A racing boat's receiver sits inside the hull, but its aerial has to stand in the open. This fitting brings the aerial's lead out through the hull's side and carries an upright post.

- Hull side: 3 mm thick, with an 8.2 mm hole. Inside, a circle of 12 mm is free round the hole.
- Post: 8.44 mm in diameter at its foot, with a 3.2 mm bore for the lead. It stands parallel to the hull's side and at least 2 mm clear of it.
- Lead: coaxial, 1.1 mm thick. It turns from the hole up into the post and is potted afterwards.
- No water may enter round the fitting or along the lead.
- Spray, sun, salt and knocks in handling.
- 300 a year, one for each boat.

The lead has to turn a right angle inside the part, so two drillings meet in a plain turned body. It is 6061-T6, anodised against salt.

The neck is 7 mm long and threaded M8 × 0.75 behind a short relief. Hull, a squeezed flat seal and a thin nut take 3 + 0.8 + 2 = 5.8 mm of that. The head is 12.5 mm in diameter, wide enough to cover the seal, and 13 mm long.

A 4 mm way runs in from the neck. The post's 8.5 mm socket is drilled from above, 7 mm out from the head's inner face, which keeps the post 2.75 mm clear of that face and further from the hull. The socket's floor lies 2.5 mm above the body's axis, so the post has a seat to be glued to. Only the drill's point breaks through into the way below, and the lead goes up there. The way is much wider than the lead, which leaves room for potting.

CAD program (FreeCAD, mm):

```python
"""Aerial base. z = 0 on the head's inner face; z points out of the hull, y up along the post."""

import FreeCAD as App
import Part
from FreeCAD import Vector

RELIEF = (1.1, 1.5)
OUTLET_D = 8
OUTLET_FLANGE = (12.5, 2.5)
OUTLET_L = 7
AERIAL_HEAD_L = 13
AERIAL_AT = 7
AERIAL_WAY = 4
AERIAL_POST_D = 8.5
AERIAL_POST_Z = (2.5, 14, 28)

AERIAL_AXIS = App.Placement(Vector(0, 0, AERIAL_AT), App.Rotation(Vector(1, 0, 0), -90))  # the post's, in its base


def half_section(*points):
    """The face of a turned piece through (diameter, z) points."""
    corners = [Vector(d / 2, 0, z) for d, z in points]
    return Part.Face(Part.makePolygon(corners + corners[:1]))


def drilled(d, depth):
    """A hole from z = 0 down, with the drill's point under it."""
    section = half_section((0, 0), (d, 0), (d, -depth), (0, -depth - 0.3 * d))
    return section.revolve(Vector(0, 0, 0), Vector(0, 0, 1), 360)


def through_hull(inside, d, length):
    """Points of a fitting's threaded neck and its relief, from its inner end out to the skin."""
    return [(inside, -length), (d - 1, -length), (d, 0.5 - length), (d, -RELIEF[1]), (d - RELIEF[0], -RELIEF[1]), (d - RELIEF[0], 0)]


head, post = OUTLET_FLANGE[0], AERIAL_POST_D

# the lead is potted in it with silicone, which is not drawn
section = half_section(*through_hull(0, OUTLET_D, OUTLET_L), (head, 0), (head, AERIAL_HEAD_L - 1), (head - 2, AERIAL_HEAD_L), (0, AERIAL_HEAD_L))
base = section.revolve(Vector(0, 0, 0), Vector(0, 0, 1), 360)

way_at = App.Placement(Vector(0, 0, -OUTLET_L), App.Rotation(Vector(1, 0, 0), 180))
base = base.cut(drilled(AERIAL_WAY, OUTLET_L + AERIAL_AT + 1).transformed(way_at.toMatrix()))

# the post's hole starts well outside the head
post_at = AERIAL_AXIS * App.Placement(Vector(0, 0, head), App.Rotation())
base = base.cut(drilled(post, head - AERIAL_POST_Z[0]).transformed(post_at.toMatrix()))

result = base
Part.show(result)
```
